Four uprights hang the floor of a drone's battery bay from its roof, one in each corner. That makes 800 a year of the part you're designing.

Heights are from the floor's top face. The roof's underside is at 116 mm. An M4 wing screw comes up through the 2 mm floor and is 12 mm long. An M3 × 10 screw comes down through the 2 mm roof. Both are on the post's axis. An end panel or door lies against one side, 4 mm from the axis, and is held by M3 threads at heights 21 and 95.

Across the bay there are 5 mm free on each side of the axis. In a landing, packs and payload pull down on the floor with 400 N; count on the posts alone, 100 N each. It lives outdoors.

The pull is small: 100 N on the 40 mm² left beside an M3 cross hole is 2.5 MPa. The threads set the size. An 8 mm square bar leaves 2 mm of wall round an M4 thread, fits the 10 mm of room, and gives the panel a flat to lie on.

So it is 6061 bar, sawn to 116 mm, drilled and tapped in a jig, and anodised. The foot is tapped M4 12 mm deep and drilled to 14, which takes all of the wing screw that comes through the floor. The top is tapped M3 10 mm deep and drilled to 12.

The cross holes at 21 and 95 mm start 19.5 mm from the ends, so they stay clear of both drillings. They are tapped right through, and the same post fits all four corners.

The part in CadQuery (millimetres):

```python
"""Bay post."""

import cadquery as cq

M3_TAP, M4_TAP = 2.5, 3.3
POST = 8
POST_L = 116
POST_CROSS = 21
POST_TOP, POST_FOOT = (3, 10, 12), (4, 12, 14)  # thread, its depth and the depth drilled; the wing screws go into the feet

post = cq.Workplane("XY").box(POST, POST, POST_L, centered=(True, True, False))
for end, core, (thread, tapped_to, drilled_to) in (("<Z", M4_TAP, POST_FOOT), (">Z", M3_TAP, POST_TOP)):
    post = post.faces(end).workplane().hole(thread, tapped_to)
    post = post.faces(end).workplane().hole(core, drilled_to)

cross_holes = (
    cq.Workplane("XZ")
    .pushPoints([(0, POST_CROSS), (0, POST_L - POST_CROSS)])
    .circle(3 / 2)
    .extrude(POST, both=True)
)
post = post.cut(cross_holes)

result = post
```
